Warning lamp window for the right-hand corner of a driverless vehicle's end cover; people must see it light up from ahead and from the side.

- The cover's wall has a half width of 218 at z = 152 above the floor, a front arc of radius 525 reaching x = 786, corners of 60, and leans in 2.6°. Its top passes x = 442, z = 274 and falls 4.3°.
- A 3 mm bezel surrounds the lens. Its opening lies 43.5 to 63.5 below the cover's top, from x = 680.5 on the side to y = −55.5 on the front. Leave a visible seam.
- A flexible LED strip, 7 × 1.4, sticks to the cover behind the lens.
- The strip's lead enters through an 11 mm hole at y = −120, z = 196, which the lens must hide.
- Indoor use; 200 a year.

Light has to leave towards two sides, so the lens is one piece that wraps the corner. Its curved, leaning back and modest number suit printing, in tinted resin.

It is a band 17 high and 5 thick, shaped to the cover with 0.05 of play. In the 20 mm opening that leaves a seam of 1.5 all round, and the lens stands 2 above the bezel. Both ends sweep up to a point, with a radius of 2 above and 12 below.

The back has a pocket 8 high and 1.6 deep for the LED strip, which leaves 3.4 of resin in front of it to spread the light. Round the pocket runs a land 4.5 wide, which is bonded to the cover.

The lead hole lies at mid-height, so the 17 mm band covers its 11 mm with 3 to spare above and below.

CAD program (CadQuery, mm):

```python
"""Right lens."""

import math
import cadquery as cq

WALL_Y = 223
DECK_Z = 280
COVER_X = 442
COVER_Z = 274
COVER_SLOPE = 4.3
COVER_Y = 218
NOSE_X = 786
NOSE_R = 525
CORNER_R = 60
COVER_HEM = 152
COVER_DRAFT = 2.6
LENS_BAND = (45, 62)
LENS_X = 682
LENS_Y = 57
LENS_T = 5
LENS_CORNERS = (2, 12)


def nose(grow):
    """The end cover's drafted plan, grown or shrunk all round, from below the hem to above the deck."""
    below = 10
    grow += below * math.tan(math.radians(COVER_DRAFT))
    back, side = COVER_X - 20, COVER_Y + grow
    corner = NOSE_X - NOSE_R + math.sqrt((NOSE_R + grow) ** 2 - side**2)
    plan = (
        cq.Sketch()
        .segment((back, -side), (corner, -side))
        .arc((NOSE_X + grow, 0), (corner, side))
        .segment((back, side))
        .close()
        .assemble()
        .vertices(">X")
        .fillet(CORNER_R + grow)
        .reset()
    )
    return (
        cq.Workplane("XY", origin=(0, 0, COVER_HEM - below))
        .placeSketch(plan)
        .extrude(DECK_Z - COVER_HEM + 2 * below, taper=COVER_DRAFT)
    )


def lamp_band(inset):
    """The lamp window's prism, made smaller all round; each end sweeps up to a point."""
    top, bottom = LENS_BAND[0] + inset, LENS_BAND[1] - inset
    u = (LENS_X - COVER_X) / math.cos(math.radians(COVER_SLOPE)) + LENS_BAND[1] * math.sin(math.radians(COVER_SLOPE))
    upper, lower = [r * (bottom - top) / (LENS_BAND[1] - LENS_BAND[0]) for r in LENS_CORNERS]

    def window(end):
        near, far = end + inset, end + 200
        return (
            cq.Sketch()
            .polygon([(near, -top), (near, -bottom), (far, -bottom), (far, -top), (near, -top)])
            .vertices("<X and >Y")
            .fillet(upper)
            .reset()
            .vertices("<X and <Y")
            .fillet(lower)
            .reset()
        )

    across = cq.Workplane("XZ").placeSketch(window(u)).extrude(-(WALL_Y + 20))
    along = cq.Workplane("YZ").placeSketch(window(LENS_Y)).extrude(NOSE_X)
    return (
        across.intersect(along)
        .rotate((0, 0, 0), (0, 1, 0), COVER_SLOPE)
        .translate((COVER_X, 0, COVER_Z))
    )


def lens():
    return (
        nose(LENS_T)
        .cut(nose(0.05))
        .intersect(lamp_band(0))
        .cut(nose(1.6).intersect(lamp_band(4.5)))  # room for the LED strip
    )


part = lens()
hand = -1

result = part if hand > 0 else part.mirror("XZ")
```
